A touch screen stands on the deck of our driverless truck, and this is its housing. We build 300 a year and can afford a small tool, not a complicated one.

The plastic deck slopes at 15°, rising away from the user; the screen should look 18° above the horizontal. A 3 mm front panel, 280 wide with 24 mm upper corners, reaches 212 up from the deck and closes the housing. The screen sits in it, centred 112 up; its body is 228 × 146 and reaches 23 behind the panel. Four 2.9 mm tapping screws on 240 × 158 go through screen and panel. In the deck, measured back from the foot of the panel's front, there are four 4.5 mm holes at 28 and 60, 190 apart, and a cable hole at 48. On one side, push buttons start 165 from the middle.

The face must lean 18 + 15 = 33° from square to the deck, so the housing is a wedge that stands on its slanting lower wall. It is 62 deep at the heel and 39 at the top, which still leaves about 17 mm behind the screen's upper edge for plugs.

The screws need deep bosses inside a thin shell, so it is moulded in ABS with 3 mm walls. All of it draws straight out through the open face: the sides have 2° of draft and the four bosses taper too, so the tool has two halves and no slides. The bosses run back to the wall behind them and take the screws in 2.3 mm pilots, 11 deep.

The holes in the lower wall, four of 4.5 and one of 20 for the cable, lie across the tool's opening direction. At this volume drilling them in a jig is cheaper than moving cores. The rear edges are rounded at 8.

CAD program (CadQuery, mm):

```python
"""Screen pod."""

import math
import cadquery as cq


def sin(degrees):
    return math.sin(math.radians(degrees))


def cos(degrees):
    return math.cos(math.radians(degrees))


def tan(degrees):
    return math.tan(math.radians(degrees))


def grid(across, along):
    return [(i * across / 2, j * along / 2) for i in SIDES for j in SIDES]


SIDES = (-1, 1)
DOWN = (0, 0, -1)
CLEARANCE = {3: 3.4, 4: 4.5, 5: 5.5, 6: 6.6, 8: 9, 10: 11, 12: 13.5, 16: 17.5}
POD_W = 280
POD_L = 212
POD_R = 24
POD_HEEL = 62
POD_TOP = 39
POD_LEAN = 33
POD_WALL = 3
POD_DRAFT = 2
FASCIA_T = 3
POD_SCREWS, POD_CABLE, POD_CABLE_D = [(44 + u, v) for u, v in grid(32, 190)], (48, 0), 20
SCREEN_UP = 112
SCREEN_SCREWS = grid(240, 158)
POD_BOSSES, POD_PILOT = [(x, SCREEN_UP + y) for x, y in SCREEN_SCREWS], (2.3, 11)
# On the sloping floor: x runs down the slope, the normal points into the pod
POD_FACE = cq.Plane(
    origin=(0, 0, FASCIA_T),
    xDir=(0, sin(POD_LEAN), -cos(POD_LEAN)),
    normal=(0, cos(POD_LEAN), sin(POD_LEAN)),
)


def drilled(points, d, depth):
    """Blind holes that end in the drill's point."""
    drill = (
        cq.Workplane("XZ")
        .polyline([(0, 0), (d / 2, 0), (d / 2, -depth), (0, -depth - d / 2 / tan(59))])
        .close()
        .revolve(360, (0, 0, 0), (0, 1, 0))
        .val()
    )
    return cq.Workplane("XY").pushPoints(points).eachpoint(lambda loc: drill.moved(loc))


def pod_body(wall):
    """The wedge behind the fascia, which lies on z = 0; with wall, the room inside it."""
    def floor(z):
        return (FASCIA_T - z) * tan(POD_LEAN) + wall / cos(POD_LEAN), z

    x, y, r = POD_W / 2 - wall, POD_L - wall, POD_R - wall
    side = (
        cq.Workplane("YZ")
        .polyline([floor(1), floor(wall - POD_HEEL), (POD_L + 1, wall - POD_TOP), (POD_L + 1, 1)])
        .close()
        .extrude(POD_W, both=True)
    )
    return (
        cq.Workplane("XY")
        .moveTo(-x, -10)
        .lineTo(x, -10)
        .lineTo(x, y - r)
        .tangentArcPoint((x - r, y), relative=False)
        .lineTo(-x + r, y)
        .tangentArcPoint((-x, y - r), relative=False)
        .close()
        .extrude(-(POD_HEEL + 5), taper=POD_DRAFT)
        .intersect(side)
        .faces("<Z")
        .edges()
        .fillet(8 - wall)
    )


as_moulded = False

boss = cq.Solid.makeCone(3.2, 3.8, POD_HEEL, dir=cq.Vector(*DOWN))
bosses = cq.Workplane("XY").pushPoints(POD_BOSSES).eachpoint(lambda loc: boss.moved(loc))

pod = (
    pod_body(0)
    .cut(pod_body(POD_WALL))
    .union(pod_body(POD_WALL / 2).intersect(bosses))
)
if not as_moulded:
    pod = (
        pod.cut(drilled(POD_BOSSES, *POD_PILOT))
        .cut(cq.Workplane(POD_FACE).pushPoints(POD_SCREWS).circle(CLEARANCE[4] / 2).extrude(POD_WALL))
        .cut(cq.Workplane(POD_FACE).pushPoints([POD_CABLE]).circle(POD_CABLE_D / 2).extrude(POD_WALL))
    )

result = pod
```
